A robot's wrist pitches between the two tips of a fork. The right side hangs on a reducer; this piece is the left pivot, and a drive shaft runs through it. Distances are from the wrist's centre along the pitch axis.

- Wrist housing: a face at 31 mm with a Ø50 H7 bore, and six M4 threads, 9 deep, on Ø60. Behind it is a greased gear room whose gear reaches to 24.
- Fork: a 6908 ball bearing, 40 × 62 × 12, from 43 to 55, free to slide in its outer seat. The fork's tip starts at 33.5 and has a Ø72 bore, through which this piece goes in. The cap that holds the bearing starts at 41.
- Drive shaft: Ø12, in two 6001 bearings, 12 × 28 × 8, at 27 to 35 and 46.5 to 54.5. They must be kept in, with 0.2 of end play. From 54.5 to 67.5 the shaft carries a hardened Ø16 ring. The gear room's grease must not escape along the shaft.
- A pulley turns beyond 67.5.
- Radial load up to 4 kN in a crash.
- 300 a year.

Bearings fix most of this piece: 40 outside for the fork, 28 inside for the shaft. The wall between them is 6 mm. The crash load acts 13 mm from the flange, where the section is Ø46 with the 28 bore, so it bends it with only 4,000 × 13 / 8,240 = 6 MPa. I choose C45 for firm bearing seats. Being round, it is turned.

A Ø50 pilot, 7 long, centres it in the housing, and a flange of Ø70 × 5 takes six M4 screws. It turns in the fork's bore with 1 mm to spare all round, and the screws' heads, 4 high, end 1 mm short of the cap. A Ø46 shoulder at 43 stops the fork's bearing.

The bore is open from the outer end, so that both shaft bearings slide in from there. A lip of Ø24 stops the first. A groove for a 28 mm circlip starts 0.1 beyond the second and runs from 54.6 to 55.9. It is 1.3 wide and the circlip 1.2 thick, so bearings that push outward get 55.9 − 1.2 − 54.5 = 0.2 of end play. A groove that started 0.2 beyond the bearing would give 0.3, which is 0.1 too much. The last 7 mm, up to 64, hold a 16 × 28 × 7 lip seal, which keeps the grease in and leaves 3.5 mm to the pulley.

The model, in FreeCAD:

```python
"""Trunnion."""

import math
import FreeCAD as App
import Part
from FreeCAD import Vector

PLAY = 0.04                           # comes off every pilot and spigot
TIGHT = 0.01                          # goes on every bearing journal (k5)
SLIP = 0.01                           # goes on every bearing seat (H7), so that the outer ring slides in by hand
LEAD = 0.5                            # lead-in chamfer
FLOAT = 0.2                           # end play behind a bearing that another one locates
CLEAR = {3: 3.4, 4: 4.5, 5: 5.5, 6: 6.6, 8: 9, 10: 11, 12: 13.5}
PZ = Vector(0, 0, 1)
O = Vector(0, 0, 0)


def polar(radius, degrees):
    return radius * math.cos(math.radians(degrees)), radius * math.sin(math.radians(degrees))


def circle_of(centre, diameter, count, start=0):
    """Evenly spaced points of a bolt circle."""
    return [centre + Vector(*polar(diameter / 2, start + 360 * k / count), 0) for k in range(count)]


def broken(profile):
    """The corners (d, z) of a turned section as points (r, 0, z); a third number chamfers that corner."""
    corners, out = [Vector(p[0] / 2, 0, p[1]) for p in profile], []
    for k, (p, here) in enumerate(zip(profile, corners)):
        sides = [corners[k - 1], corners[(k + 1) % len(corners)]]
        out += [here + (s - here).normalize() * p[2] for s in sides] if len(p) > 2 else [here]
    return out


def turned(profile):
    """The solid of a turned section."""
    points = broken(profile)
    section = Part.Face(Part.makePolygon(points + [points[0]]))
    return section.revolve(O, PZ, 360)


def clearance(mouths, screw, depth, above=0.5):
    """Equal through holes from their mouths down."""
    return [Part.makeCylinder(CLEAR[screw] / 2, depth + above, mouth - PZ * depth) for mouth in mouths]


def tube(bore, outside, z0, z1):
    return [(bore, z0), (outside, z0), (outside, z1), (bore, z1)]


FORK_HALF = 58
BARREL_HALF = 31
TRUNNION_PILOT, TRUNNION_BOLTS, GEAR_BACK, FIRST_BEARING = 50, (60, 6, 30), 24, 27
SHAFT_BEARING = (12, 28, 8)
SECOND_BEARING = 46.5
SUPPORT_BEARING = 43
TRUNNION_END = 64
TRUNNION = [(24, GEAR_BACK), (TRUNNION_PILOT - PLAY, GEAR_BACK, LEAD), (TRUNNION_PILOT - PLAY, BARREL_HALF), (70, BARREL_HALF), (70, BARREL_HALF + 5, LEAD),
            (46, BARREL_HALF + 5), (46, SUPPORT_BEARING), (40 + TIGHT, SUPPORT_BEARING), (40 + TIGHT, FORK_HALF - 1), (38, FORK_HALF), (38, TRUNNION_END, LEAD),
            (SHAFT_BEARING[1] + SLIP, TRUNNION_END, LEAD), (SHAFT_BEARING[1] + SLIP, FIRST_BEARING), (24, FIRST_BEARING)]
CIRCLIP_GROOVE = (29.4, SECOND_BEARING + 7.9 + FLOAT, SECOND_BEARING + 9.2 + FLOAT)             # DIN 472, 28 x 1.2; against the outer wall, the circlip leaves the bearings their end play

screws = clearance(circle_of(Vector(0, 0, BARREL_HALF + 5), *TRUNNION_BOLTS), 4, 6)

trunnion = turned(TRUNNION)
for screw in screws:
    trunnion = trunnion.cut(screw)
trunnion = trunnion.cut(turned(tube(20, *CIRCLIP_GROOVE)))

result = trunnion
Part.show(result)
```
